Please design the floor-level side member of a wheeled patient frame. There is one on each side, so 500 a year. Measure from its front end, on its centreline.

- Front: a solid spigot, 45 wide x 20 high, enters 56 mm. Two M6 bolts cross it sideways at 15 and 40 mm, with their heads outside. Round each bolt a 12 mm spacer passes the inner wall, so that the spigot is clamped to the outer wall only.
- Rear, at 720 mm: a 45 x 20 tube enters 120 mm. Two M5 screws hold it from above at 702 mm, 11 mm either side of centre. A 0.8 mm shim, welded under its nose and dressed to fit, bears on the rail's bottom wall and takes the caster's leverage off the screws.
- On top: 50 mm square posts centred at 295 and 635 mm, and a brace, 50 wide x 25 mm, at 120 mm.
- Below: a wheel fork from 0 to 60 mm.

The rear tube carries a caster that pushes up with 760 N, 372 mm behind the rail's end. Indoor use.

The rail has to hold two inserts and carry the caster's moment forward to the rear post. I saw it from 50 x 25 x 2 mm tube in S235, 720 mm long. Its 46 x 21 bore takes both 45 x 20 inserts with 1 mm of play, of which the shim takes up 0.8 mm in height under the rear tube's nose, and its width matches the posts for welding.

At the rear face of the rear post the moment is 760 N x 0.432 m = 328 N m. If the rail took it alone, it would see about 145 MPa there and about 165 MPa at the screw holes, under the 235 MPa yield.

The bolt holes are 6.6 mm in the outer wall and 13 mm in the inner one, so the spacers pass through and the bolts do not squeeze the tube. The 5.5 mm screw holes go through top and bottom, so one rail, turned over, serves either side. The end edges are broken by 0.25 mm, since hands meet them.

CAD program (OpenSCAD, mm):

```openscad
// Side rail.

$fn = 96;

clear_5 = 5.5;  // clearance holes, ISO 273
clear_6 = 6.6;
edge_break = 0.25;  // on the cut edges of sheet and tube that a hand meets
wall = 2;
flat_tube = [50, 25];
joint_y = -270;
rail_end_y = 450;
bow_bolt_y = [-255, -230];
bow_spacer_d = 12;  // it passes the rail's inner wall, so that the bolt clamps the spigot to the outer one
extension_screws = [for (x = [-11, 11]) [x, 432]];

length = rail_end_y - joint_y;
eps = 0.01;

// The tube's outline, moved inwards by inset; its corners keep their centres.
module outline(inset = 0) {
    r = wall + 1;
    offset(r = r - inset)
        square([flat_tube[0] - 2 * r, flat_tube[1] - 2 * r], center = true);
}

module tube_body() {
    hull() {
        linear_extrude(length) outline(edge_break);
        translate([0, 0, edge_break])
            linear_extrude(length - 2 * edge_break) outline();
    }
}

// Widens the mouth of the bore at z = 0.
module bore_chamfer() {
    hull() {
        translate([0, 0, -edge_break - eps])
            linear_extrude(eps) outline(wall - 2 * edge_break);
        translate([0, 0, -edge_break])
            linear_extrude(2 * edge_break) outline(wall);
    }
}

module tube() {
    difference() {
        tube_body();
        translate([0, 0, -1]) linear_extrude(length + 2) outline(wall);
        bore_chamfer();
        translate([0, 0, length]) mirror([0, 0, 1]) bore_chamfer();
    }
}

module side_rail() {
    difference() {
        rotate([-90, 0, 0]) tube();  // brushed by hand

        for (y = bow_bolt_y)
            translate([0, y - joint_y, 0]) {
                rotate([0, 90, 0])
                    cylinder(d = clear_6, h = flat_tube[0] + 2, center = true);
                rotate([0, -90, 0])
                    cylinder(d = bow_spacer_d + 1, h = flat_tube[0]);
            }

        // in both walls: one rail serves either side
        for (p = extension_screws)
            translate([p[0], p[1] - joint_y, 0])
                cylinder(d = clear_5, h = flat_tube[1] + 2, center = true);
    }
}

side_rail();
```
